- Leads solvent vapour round the sample chamber of a glass extractor, from its stem to the chamber's top. Its lower bend also carries the extractor when that is hung up for a flask change.
- Datum: the extractor's axis and the rim of the flask under it.
- It joins two level stubs, 14 mm outside, that point straight back. One ends 17 mm behind the axis at a height of 25 mm, the other 24 mm behind at 190 mm.
- A 6 mm siphon tube stands between it and the chamber, reaching 34 mm behind the axis up to a height of 159 mm.
- Screw heads behind it begin 57.7 mm from the axis.
- Vapour: up to 0.17 l/s of acetone, at 56 °C. Also hexane and ethanol.
- Hung up: 36 N on the underside of the lower bend, 39 mm behind the axis, in a grooved pad.
- 1,800 a year.

Vapour needs a wide way and the hung extractor needs a stout one; a single tube of 14 x 1.5 mm gives both. It is borosilicate 3.3, bent hot and fused to the stubs, so solvent meets only glass.

The 11 mm bore has 95 mm², and acetone vapour passes at 170,000 / 95 = 1,800 mm/s.

Both bends have a radius of 21 mm, 1.5 times the diameter, so that the hot tube keeps its round section. The upper stub ends at 24 mm, and 24 + 21 puts the upright at 45 mm at least. It stands at 46 mm, which leaves 1 mm of straight tube for the seam. There it clears the siphon by 5 mm and the screw heads by 4.7 mm. Between the bends it runs straight for 123 mm.

The lower bend serves as the hook. Its load bends the lower seam with 36 N x 22 mm; over a modulus of 167 mm³ that is 4.7 MPa. Borosilicate is usually allowed 7 MPa, but glass varies, so the knee must be tested.

The part in CadQuery (millimetres):

```python
"""Bypass."""

import cadquery as cq

BYPASS_D, BYPASS_WALL, BYPASS_R, BYPASS_Y, BYPASS_Z, BYPASS_STUB = 14, 1.5, 21, 46, (25, 190), (17, 24)  # BYPASS_Y and BYPASS_STUB are measured back from the extractor's axis

path = (
    cq.Workplane("YZ")
    .moveTo(BYPASS_STUB[0], BYPASS_Z[0])
    .lineTo(BYPASS_Y - BYPASS_R, BYPASS_Z[0])
    .tangentArcPoint((BYPASS_Y, BYPASS_Z[0] + BYPASS_R), relative=False)
    .lineTo(BYPASS_Y, BYPASS_Z[1] - BYPASS_R)
    .tangentArcPoint((BYPASS_Y - BYPASS_R, BYPASS_Z[1]), relative=False)
    .lineTo(BYPASS_STUB[1], BYPASS_Z[1])
    .wire()
)

result = (
    cq.Workplane("XZ", origin=(0, BYPASS_STUB[0], BYPASS_Z[0]))
    .circle(BYPASS_D / 2)
    .circle(BYPASS_D / 2 - BYPASS_WALL)
    .sweep(path)
)
```
